The outer end of a mower's roller holds a deep, open barrel of thin aluminium with a 344 mm bore. This part closes most of its inner end, to keep grass and stones off the hub's bolts. Take that inner end as zero, outward positive. The axle's nut stands in the centre, 46 mm across flats; it reaches to +4 mm, and its shaft to +8 mm. The nut must be reached with a socket while the barrel is in place. Five bolt heads on a 140 mm circle end at -7 mm. Apart from mud and thrown stones it carries no load. 200 are needed a year, two to a machine.

With hardly any load, a flat disc of 2 mm aluminium sheet will do, laser cut and left bare. It is the same metal as the barrel, so the two can be welded.

The outside is 343.8 mm, 0.1 mm clear of the barrel all round. It drops in without force, and the gap is still small enough to weld without filling.

The nut and shaft reach through the disc's plane, so it needs an opening. At 80 mm this leaves 13 mm round the nut's corners, room for the wall of a socket. It is still small enough to cover the five bolt heads, which end 7 mm behind the disc.

The part in FreeCAD (millimetres):

```python
"""Rim floor."""

import FreeCAD as App
import Part
from FreeCAD import Vector

RIM_D = 348
RIM_T = 2
RIM_EYE = 80

outer = RIM_D - 2 * RIM_T - 0.2
bore = RIM_EYE
length = RIM_T

disc = Part.makeCylinder(outer / 2, length)
eye = Part.makeCylinder(bore / 2, length + 2, Vector(0, 0, -1))

result = disc.cut(eye)
Part.show(result)
```
